This part carries the ballast of a 2.5 m sailing boat and joins it to the hull. Two are made a year.

Datum: underside of the ballast bulb, at the spar's mid-length; forward is positive.

- Bulb: 24 kg, 120 mm high, centred at height 60 mm. Two M10 bolts cross it at ±45 mm, height 60 mm.
- Fin: two wooden halves cover the spar's faces from 120 to 690 mm.
- Hull trunk: a slot 9.5 mm wide and 163 mm long, from 696 to 1114 mm. The spar enters from below.
- Four M10 bolts cross the trunk at +60 and -50 mm, heights 860 and 1030 mm.
- A cap round the slot rises to 1142 mm. A person must be able to grip the spar above it while it is bolted.
- Worst case: the boat lies on its side and the bulb hangs sideways.
- Permanent salt water, with wood and iron against it.

Sideways bending at the trunk's lower mouth decides the section. The bulb gives 24 x 9.81 x 0.636 = 150 N m, and spar and fin add about 25. An 8 mm plate 160 mm wide has 1707 mm³, so it sees about 100 MPa, half the yield of 316 stainless. It also leaves 0.75 mm a side in the slot.

A flat plate needs only laser cutting, then grinding and passivating. Two windows of 200 x 70 mm save about 0.8 kg each. One lies low in the fin and one inside the trunk, away from the highest bending; the upper one keeps nearly 15 mm to the bolt holes.

The plate rises to 1245 mm, so a 100 x 32 mm hand hole clears the cap. Its head is bevelled to find the slot, and the outline and hand hole have a 0.5 mm chamfer for the fingers. All bolt holes are 10.5 mm.

The part in FreeCAD (millimetres):

```python
"""Keel spar."""

from math import radians, tan

import FreeCAD as App
import Part
from FreeCAD import Vector

SPAR_W = 160
SPAR_T = 8
SPAR_TOP = 1245
HAND_HOLE, HAND_HOLE_Z = (100, 32), 1198
SPAR_WINDOW, SPAR_WINDOW_Z, FIN_WINDOW_Z = (200, 70), 990, 280  # in the trunk and in the fin, where it bends least
SPAR_BEVEL, SPAR_BEVEL_ANGLE = 1.5, 30  # on its head
SPAR_EDGE = 0.5  # chamfer round its outline and its hand hole
KEEL_PITCH, KEEL_BOLT_LEAD = 110, 5  # the bolts stand ahead of the spar's middle, so that the keel bolts in nose forward only
KEEL_BOLTS = [(KEEL_BOLT_LEAD + hand * KEEL_PITCH / 2, z) for z in (860, 1030) for hand in (-1, 1)]  # above the waterline, which lies at 811
BULB_D = 120
BULB_BOLTS = (-45, 45)

face, run = SPAR_T / 2, SPAR_BEVEL / tan(radians(SPAR_BEVEL_ANGLE))


def slot(length, width, y, z, rotation=0):
    r = width / 2
    h = length / 2 - r
    wire = Part.Wire([
        Part.makeLine(Vector(-face, -h, -r), Vector(-face, h, -r)),
        Part.Arc(Vector(-face, h, -r), Vector(-face, h + r, 0), Vector(-face, h, r)).toShape(),
        Part.makeLine(Vector(-face, h, r), Vector(-face, -h, r)),
        Part.Arc(Vector(-face, -h, r), Vector(-face, -h - r, 0), Vector(-face, -h, -r)).toShape(),
    ])
    solid = Part.Face(wire).extrude(Vector(SPAR_T, 0, 0))
    solid.rotate(Vector(0, 0, 0), Vector(1, 0, 0), rotation)
    solid.translate(Vector(0, y, z))
    return solid


spar = Part.makeBox(SPAR_T, SPAR_W, SPAR_TOP, Vector(-face, -SPAR_W / 2, 0))
corners = [
    e for e in spar.Edges
    if abs(e.CenterOfMass.z - SPAR_TOP) < 1e-4 and abs(abs(e.CenterOfMass.y) - SPAR_W / 2) < 1e-4
]
spar = spar.makeFillet(25, corners)
spar = spar.cut(slot(*HAND_HOLE, 0, HAND_HOLE_Z))

# the rims of both sides, before the windows and bolt holes, which stay sharp
rims = [e for e in spar.Edges if abs(abs(e.CenterOfMass.x) - face) < 1e-4]
spar = spar.Solids[0].makeChamfer(SPAR_EDGE, rims)

holes = [
    slot(*SPAR_WINDOW, KEEL_BOLT_LEAD, SPAR_WINDOW_Z, rotation=90),
    slot(*SPAR_WINDOW, 0, FIN_WINDOW_Z, rotation=90),
]
for y, z in KEEL_BOLTS + [(y, BULB_D / 2) for y in BULB_BOLTS]:
    holes.append(Part.makeCylinder(10.5 / 2, SPAR_T, Vector(-face, y, z), Vector(1, 0, 0)))
spar = spar.cut(holes)

for hand in (-1, 1):
    points = [
        Vector(hand * face, -SPAR_W, SPAR_TOP - run),
        Vector(hand * face, -SPAR_W, SPAR_TOP),
        Vector(hand * (face - SPAR_BEVEL), -SPAR_W, SPAR_TOP),
    ]
    bevel = Part.Face(Part.makePolygon(points + points[:1])).extrude(Vector(0, 2 * SPAR_W, 0))
    spar = spar.cut(bevel)

result = spar
Part.show(result)
```
